One crank in a prosthetic palm also closes the thumb, and this part passes its force, about 500 N along the line between two ball joints. Taking the crank joint's centre as origin and its pin as the y axis, the thumb joint lies at x -30.0, y -7.5, z 4.4 with its pin along z; the part holds a ring 12 mm across and 3 mm wide at the crank, and one 8 mm across and 2.2 mm wide at the thumb. A rocker turns below the crank joint, its top 2.8 mm under the joint's centre and reaching about 15 mm out, and must never be touched; the yearly number is 12.

The two joints differ in height by 7.5 mm, but a direct line would dip into the rocker. The link therefore runs level for 15 mm from the crank, 3 mm thick, with 1.3 mm of air below, and only then slopes down to the thumb.

That detour costs strength. Where the level run ends, the force passes about 3.6 mm from the middle of the section, which is about 4.8 x 3 mm. Bending and pull together give some 300 MPa at 500 N. Repeated at every grip, that is too near the limit of aluminium, so I use 42CrMo4, milled from bar in two directions to suit the crossed eyes.

The crank's eye is 14.4 mm across and 3 mm thick, the thumb's 10.4 mm and 2.2 mm. Both keep 1.2 mm of steel round the pressed rings. The smaller eye then carries about 95 MPa in its two sides.

The part in FreeCAD (millimetres):

```python
"""Thumb link."""

import math
import FreeCAD as App
import Part
from FreeCAD import Vector

Y = Vector(0, 1, 0)
Z = Vector(0, 0, 1)
PALM_X = -38
THUMB_CRANK, THUMB_CRANK_ANGLE = 7.2, 110  # a pin on the eccentric; in the three-point grip it stands near dead centre while the fingers close
THUMB_BALL = (4, 12, 5)
THUMB_BALL_Y = 20.2
THUMB_EYE_D, THUMB_EYE_T, THUMB_LINK_FLAT = 14.4, 3, 15  # the link runs level over the rocker
EYE_D = 10.4
EYE_BORE = 8
EYE_T = 2.2
EYE_LAND = 1.5
CRADLE_OUT, CRADLE_TILT, CRADLE_Y, CRADLE_OPEN = 29, 18, 6, 30
CRADLE_LEVER, CRADLE_LEVER_ANGLE = 9.5, 15


def sin(angle):
    return math.sin(math.radians(angle))


def cos(angle):
    return math.cos(math.radians(angle))


def polar(r, angle, about=Vector(0, 0, 0)):
    return about + Vector(r * cos(angle), r * sin(angle), 0)


def arc(r, start, stop, about):
    points = [polar(r, angle, about) for angle in (start, (start + stop) / 2, stop)]
    return Part.Arc(*points).toShape()


def corner(r, a, b, about):
    """The point where the tangents that touch a circle at angles a and b meet."""
    return polar(r / cos((a - b) / 2), (a + b) / 2, about)


CRADLE_AT = polar(CRADLE_OUT, 90 - CRADLE_TILT, Vector(PALM_X, 0, 0))
CLOSING_AXIS = Vector(-cos(CRADLE_TILT), 0, sin(CRADLE_TILT))
THUMB_POST = polar(THUMB_CRANK, THUMB_CRANK_ANGLE, Vector(PALM_X, 0, 0))
CRADLE_TIP = polar(CRADLE_LEVER, CRADLE_LEVER_ANGLE + CRADLE_OPEN)


def link_end():
    """The eye at the cradle, seen from the eye at the crank."""
    a = Vector(THUMB_POST.x, THUMB_BALL_Y, THUMB_POST.y)
    b = Vector(CRADLE_AT.x, CRADLE_Y, CRADLE_AT.y) + Y.cross(CLOSING_AXIS) * CRADLE_TIP.x + Y * CRADLE_TIP.y
    span = b - a
    return Vector(span.dot(CLOSING_AXIS.cross(Y)), span.y, -span.dot(CLOSING_AXIS))


def link_view(eye, other, d=EYE_D, other_d=EYE_D, half=EYE_T / 2, level=EYE_D / 2 + 1, neck=2.6):
    """The thumb link seen along the axis of one eye: the other eye shows edge-on, and the link runs level with it for a length."""
    way_u = math.copysign(1, other.x - eye.x)
    ahead = 0 if way_u > 0 else 180
    knee = Vector(other.x - way_u * level, other.y, 0)
    run = knee - eye
    slant = math.degrees(math.atan2(run.y, run.x))
    waist = polar(d - 1, slant, eye)

    # angles at which the straight flanks touch the eye, the waist and the knee
    eye_lean = way_u * math.degrees(math.acos((d / 2 - neck) / (d - 1)))
    knee_lean = way_u * math.degrees(math.acos((neck - half) / (run.Length - (d - 1))))
    land = way_u * (180 - math.degrees(math.asin(EYE_LAND / (d / 2))))

    back_u = eye.x - way_u * d / 2  # where the tab is cut off
    end_u = other.x + way_u * (other_d / 2 + 2)

    edges = [arc(d / 2, ahead + land, slant + eye_lean, eye)]
    edges += Part.makePolygon([
        polar(d / 2, slant + eye_lean, eye),
        corner(neck, slant + eye_lean, slant + knee_lean, waist),
        polar(half, slant + knee_lean, knee),
    ]).Edges
    edges.append(arc(half, slant + knee_lean, ahead + way_u * 90, knee))
    edges += Part.makePolygon([
        polar(half, ahead + way_u * 90, knee),
        Vector(end_u, other.y + half, 0),
        Vector(end_u, other.y - half, 0),
        corner(half, slant - knee_lean, ahead - way_u * 90, knee),
        corner(neck, slant - eye_lean, slant - knee_lean, waist),
        polar(d / 2, slant - eye_lean, eye),
    ]).Edges
    edges.append(arc(d / 2, slant - eye_lean, ahead - land, eye))
    edges += Part.makePolygon([
        polar(d / 2, ahead - land, eye),
        Vector(back_u, eye.y - EYE_LAND, 0),
        Vector(back_u, eye.y + EYE_LAND, 0),
        polar(d / 2, ahead + land, eye),
    ]).Edges
    return Part.Face(Part.Wire(edges))


end = link_end()

side = link_view(Vector(0, 0, 0), Vector(end.x, end.z, 0), d=THUMB_EYE_D)
side = side.rotated(Vector(0, 0, 0), Vector(1, 0, 0), 90)  # drawn in x and z
side = side.translated(Y * -30).extrude(Y * 60)

top = link_view(Vector(end.x, end.y, 0), Vector(0, 0, 0), other_d=THUMB_EYE_D, half=THUMB_EYE_T / 2, level=THUMB_LINK_FLAT, neck=2.2)
top = top.translated(Z * -30).extrude(Z * 60)

bar = side.common(top)
bar = bar.cut(Part.makeCylinder(THUMB_BALL[1] / 2, 2 * THUMB_EYE_T, Vector(0, -THUMB_EYE_T, 0), Y))
bar = bar.cut(Part.makeCylinder(EYE_BORE / 2, 2 * EYE_T, end - Z * EYE_T, Z))

result = bar
Part.show(result)
```
